Inside each strut of a measuring machine, a nut on a rolled Tr10 x 2 screw moves the sliding tube. Three struts, three nuts.

The nut sits inside the tube's upper end, 0.5 below the rim. The tube is aluminium and measures 12.675 square inside; all three are cut from one length. Two loose pins pass through adjoining walls, 18 below the rim, and reach 1.0 into the nut with noses of 3.97 diameter. They must never touch the screw. At the end of its travel the nut's lower face meets a stop collar of 12.5 outside and 6.1 bore.

The drive pulls or pushes with 250 N at most and 80 N for longer spells, at up to 100 mm/s. A separate spring-loaded nut takes up the backlash. Its spring presses the tube downward with 30 N, which this nut carries as well. The screw is greased at assembly, then oiled by hand.

Bronze runs well on a greased steel screw. The nut is milled 12.635 mm square, 0.04 under the measured bore, so the tube keeps it from turning, and its thread is then cut on the lathe.

Only the upper 14 mm are threaded. The spring adds 30 N to the drive's 250. Seven turns at 280 N give 280/(π x 9 x 1 x 7) = 1.4 MPa on the flanks. Below that the bore opens to 10.2, clear of the screw.

The pins enter in this plain part, 17.5 mm from the top, where the wall is 1.2 mm thick. Their 1.0 mm noses stay within it. Each carries 140 N, about 39 MPa on the bronze.

At 26 mm overall there are 6.5 mm of wall below the pin holes. The end face is a ring from 10.2 outward, which meets the stop collar squarely. A small chamfer there eases the nut into the tube.

CAD program (CadQuery, mm):

```python
"""Drive nut. z = 0 is its upper face, 0.5 below the tube's rim, and z points up toward the rim."""

import cadquery as cq

LEAD_IN = 0.3

SLIDING_W, TUBE_WALL = 15.875, 1.6
SLIDING_BORE = SLIDING_W - 2 * TUBE_WALL
SNUG = 0.04
PLUG_W = SLIDING_BORE - SNUG
SCREW_D = 10
NUT_SUNK, NUT_L, NUT_THREAD_L, NUT_BORE, NUT_CORNER = 0.5, 26, 14, 10.2, 1.2
PIN_AT = 18
PIN_D = 4


def make_drive_nut():
    nut = (
        cq.Workplane("XY")
        .box(PLUG_W, PLUG_W, NUT_L, centered=(True, True, False))
        .translate((0, 0, -NUT_L))
        .edges("|Z")
        .fillet(NUT_CORNER)
        .faces("<Z")
        .edges()
        .chamfer(LEAD_IN)
    )
    nut = nut.faces(">Z").workplane(origin=(0, 0, 0)).hole(SCREW_D)
    nut = nut.faces("<Z").workplane(origin=(0, 0, -NUT_L)).hole(NUT_BORE, NUT_L - NUT_THREAD_L)

    pin_z = NUT_SUNK - PIN_AT
    west_pin = cq.Workplane("YZ", origin=(0, 0, pin_z)).circle(PIN_D / 2).extrude(-PLUG_W)
    south_pin = cq.Workplane("XZ", origin=(0, 0, pin_z)).circle(PIN_D / 2).extrude(PLUG_W)
    return nut.cut(west_pin).cut(south_pin)


result = make_drive_nut()
```
